A 38 kg tractor battery sits in a tray that draws out to the rear like a drawer. One of these parts on each side guides the tray and holds it down. Sideways sizes count from the bay's centreline, heights from the base plate, and lengths from the battery's middle when home.

- Tray sides: from 184 to 187 mm out, 25 mm high. The tray's front wall is 23 mm high and stands 125.5 mm ahead.
- The base plate ends 151 mm behind the middle. It has M6 threads 204 mm out, at 0 and ±88 mm.
- The tray must stop after about 210 mm of travel, yet be removable on purpose. The battery then overhangs, and with its tray and straps lifts each runner with about 190 N.
- The chassis wall is 228 mm out. The bay's front wall stands 128.5 mm ahead, and a door post, 188 to 228 mm out, begins 126 mm behind.
- 240 a year. One version for both sides is preferred.

A Z-shaped strip does all three jobs: foot, guide and hold-down. I laser-cut and fold it from 3 mm galvanised DX51D, which needs no paint where the tray rubs. It is 236 mm long.

The upright stands 1.5 mm outside the tray, and the lip lies 1.5 mm above it, so the drawer slides freely but can't tip. The foot has three 6.6 mm holes over the base plate's threads.

The lip reaches inward to 167 mm. That leaves room for a nut hole 175 mm out, whose screw hangs down behind the tray's front wall and stops it after 211 mm. Taking this screw out on both sides frees the tray. A hole at each end lets one part serve both sides.

The 190 N acts 18 mm from the foot's screws. If only 60 mm of length carries it, the stress is 37 MPa.

The model, in build123d:

```python
"""Battery runner. X runs along it from the battery's middle, Y outward from the bay's centreline, and Z up from the base plate. It fits either side, so it has a stop screw's hole at each end."""

import math
from build123d import *

Z = Vector(0, 0, 1)
SIDES = (-1, 1)  # the runner's two ends


def tan(degrees):
    return math.tan(math.radians(degrees))


SHEET = 3.04
SEAM = 0.1  # each edge stands back this far from a welded seam
CLEAR = {3: 3.4, 4: 4.5, 5: 5.5, 6: 6.6, 8: 9, 10: 11, 12: 13.5}  # ISO 273, medium
CLINCH = {3: (4.2, 6.3, 1.5), 4: (5.4, 7.9, 2), 5: (6.4, 8.7, 2)}  # self-clinching nuts: shank, body, height
DOORWAY_X = 188
TRAY_H = 22
RUNNER_X, RUNNER_H, RUNNER_L, RUNNER_LIP, RUNNER_FOOT = DOORWAY_X + 0.5, SHEET + TRAY_H + 1.5, 236, 167, 214  # they guide the tray and hold it down
RUNNER_SCREW_X, RUNNER_STOP_X, RUNNER_PITCH = 204, 175, 88


def normal_of(facet):
    """The unit normal of a flat facet, whose sign follows the way it is wound."""
    p = [Vector(v) for v in facet]
    return sum((a.cross(b) for a, b in zip(p, p[1:] + p[:1])), Vector()).normalized()


def common_edge(one, other):
    """Where two facets meet: a point, the edge's direction, and the way from it into each. None if they don't."""
    along = normal_of(one).cross(normal_of(other))
    if along.length < 1e-3:
        return None
    along, spans, ways = along.normalized(), [], []
    for a, b in ((one, other), (other, one)):
        ends = [Vector(p) for p in a if abs((Vector(p) - Vector(b[0])).dot(normal_of(b))) < 1e-3]
        if len(ends) < 2:
            return None
        way = normal_of(a).cross(along)
        ways.append(way if sum((Vector(p) - ends[0]).dot(way) for p in a) > 0 else -way)
        spans.append([p.dot(along) for p in ends])
    if min(map(max, spans)) - max(map(min, spans)) < 1:
        return None
    return ends[0], along, *ways


def set_back(points, origin, way, distance):
    """A facet less the strip along one of its edges."""
    depth, kept = [(p - origin).dot(way) - distance for p in points], []
    for p, q, a, b in zip(points, points[1:] + points[:1], depth, depth[1:] + depth[:1]):
        if a >= 0:
            kept.append(p)
        if a * b < 0:
            kept.append(p + (q - p) * (a / (a - b)))
    return kept


def flat_part(corners, normal, thickness, edge, bends, seams):
    """One flat of a folded piece, with its cut edges broken, but for a weld's root. Bends and seams are (a point, the way into the flat, how far in the flat ends)."""
    def on(line, ends):
        return any(all(abs((line @ t - origin).dot(way) - back) < 1e-4 for t in (0, 1)) for origin, way, back in ends)

    solid = Solid.extrude(Face(Wire.make_polygon(corners)), normal * -thickness)
    inner, *_, outer = solid.faces().sort_by(Axis(corners[0], normal))
    cut = [e for face, covered in ((outer, bends), (inner, bends + seams)) for e in face.edges() if not on(e, covered)]
    return solid.chamfer(edge, None, cut) if edge and cut else solid


def folded(facets, thickness, out, welded_to=(), edge=0):
    """Sheet metal from the facets of the face that shows; out is the way that the first facet looks.

    Each facet is bent from the first earlier one that it meets, with an inner radius of one thickness.
    Where it meets another facet, or one in welded_to, its edge stands back for a corner weld. edge is the break on the cut edges.
    """
    flats = [[Vector(p) for p in facet] for facet in facets]
    normals, bends = [normal_of(facets[0]) * math.copysign(1, normal_of(facets[0]).dot(Vector(out)))], []
    for j, facet in enumerate(facets[1:], 1):
        i, (origin, along, a, b) = next((i, line) for i in range(j) if (line := common_edge(facets[i], facet)))
        normals.append(along.cross(b) * -along.cross(a).dot(normals[i]))
        angle, radius = 180 - a.get_angle(b), 2 * thickness if b.dot(normals[i]) < 0 else -thickness
        back = abs(radius) * tan(angle / 2)
        flats[i], flats[j] = set_back(flats[i], origin, a, back), set_back(flats[j], origin, b, back)
        bends.append((i, j, origin, along, a, b, back, angle, radius))
    bent, seams = {frozenset(bend[:2]) for bend in bends}, [[] for _ in facets]
    for i, facet in enumerate(facets):
        for j, other in enumerate([*facets, *welded_to]):
            if i != j and {i, j} not in bent and (line := common_edge(facet, other)):
                origin, _, a, b = line
                seams[i].append((origin, a, thickness / tan(a.get_angle(b) / 2) + (SEAM if j >= len(facets) else 3 * SEAM)))
                flats[i] = set_back(flats[i], *seams[i][-1])
    roots = [[(origin, a if k == i else b, back) for i, j, origin, _, a, b, back, *_ in bends if k in (i, j)] for k in range(len(facets))]
    solids = [flat_part(flat, n, thickness, edge, *ends) for flat, n, *ends in zip(flats, normals, roots, seams)]
    for i, j, origin, along, a, b, back, angle, radius in bends:
        spans = [[(p - origin).dot(along) for p in flats[k] if abs((p - origin).dot(way) - back) < 1e-4] for k, way in ((i, a), (j, b))]
        start, end = (origin + a * back + along * s for s in (max(map(min, spans)), min(map(max, spans))))
        section = Face(Wire.make_polygon([start, end, end - normals[i] * thickness, start - normals[i] * thickness]))
        solids.append(Solid.revolve(section, angle, Axis(start - normals[i] * radius, (normals[i] * radius).cross(-a))))
    return solids[0].fuse(*solids[1:], tol=1e-4).clean()


def strip(line, x0, x1):
    """The facets of a strip from x0 to x1 that follows a line of (y, z) corners."""
    return [[(x0, *a), (x1, *a), (x1, *b), (x0, *b)] for a, b in zip(line, line[1:])]


line = [(RUNNER_LIP, RUNNER_H), (RUNNER_X, RUNNER_H), (RUNNER_X, 0), (RUNNER_FOOT, 0)]
with BuildPart() as runner:
    add(folded(strip(line, -RUNNER_L / 2, RUNNER_L / 2), SHEET, -Z))
    with Locations([(k * RUNNER_PITCH, RUNNER_SCREW_X, 0) for k in (-1, 0, 1)]):
        Hole(CLEAR[6] / 2, 2 * SHEET)
    with Locations([(s * RUNNER_PITCH, RUNNER_STOP_X, RUNNER_H) for s in SIDES]):
        Hole(CLINCH[5][0] / 2, 2 * SHEET)

result = runner.part
```
